- A drone's whole tail hangs on one carbon tube, 38 mm outside with a 1 mm wall. This part protects that tube where it is clamped.
- Datum: the middle of the clamp, along the tube.
- The clamp is a split aluminium ring, 10 mm wide, bored 41 mm. One screw draws it shut.
- The tube's front end is 90 mm ahead of the clamp. A plug bonded into that end sits in another support, 100 mm ahead of the clamp.
- The tail slides in from behind by hand and comes out again for transport.
- Behind the clamp a fairing leaves a hole of 42 mm.
- Tail load of 75 N acts 1,451 mm behind the clamp, so the clamp presses with about 1.16 kN.
- Outdoors; 60 a year.

The clamp is only 10 mm wide, and 1.16 kN on that strip would bear straight on a 1 mm carbon wall. The part has to spread the force along the tube and take the wear of sliding.

I turn it from 6061-T6 and anodise it. At 70 mm long it spreads the force to 1,160 N / (70 × 38 mm), or about 0.4 MPa on average. It reaches 35 mm each side of the clamp, well short of the tube's front end.

The bore is 38.3 mm, which leaves 0.15 mm all round for glue. The outside is 40.95 mm: it slides through the 41 mm ring by hand, and the screw has just 0.05 mm on the diameter to take up, about 0.16 mm at the slit, before it grips. That leaves a wall of 1.3 mm.

Over the last 3 mm each end tapers down by 1 mm on the diameter. The taper leads the sleeve into the clamp, and the thinner edge makes a softer step on the tube.

CAD program (CadQuery, mm):

```python
"""Tail sleeve. Spreads the clamp's force along the thin tail tube."""

import cadquery as cq

TUBE_FIT = 0.3  # room on the diameter for glue and for an unground carbon tube's scatter
TAIL_TUBE_D = 38
TAIL_SLEEVE_D = 41
TAIL_SLEEVE_L = 70
SLIDING = 0.05


def turned(*profile):
    """Revolves a profile of (diameter, z) about Z."""
    points = [(d / 2, z) for d, z in profile]
    return cq.Workplane("XZ").polyline(points).close().revolve(360, (0, 0), (0, 1))


d, inside, end = TAIL_SLEEVE_D - SLIDING, TAIL_TUBE_D + TUBE_FIT, TAIL_SLEEVE_L / 2
result = turned((inside, -end), (d - 1, -end), (d, 3 - end), (d, end - 3), (d - 1, end), (inside, end))
```
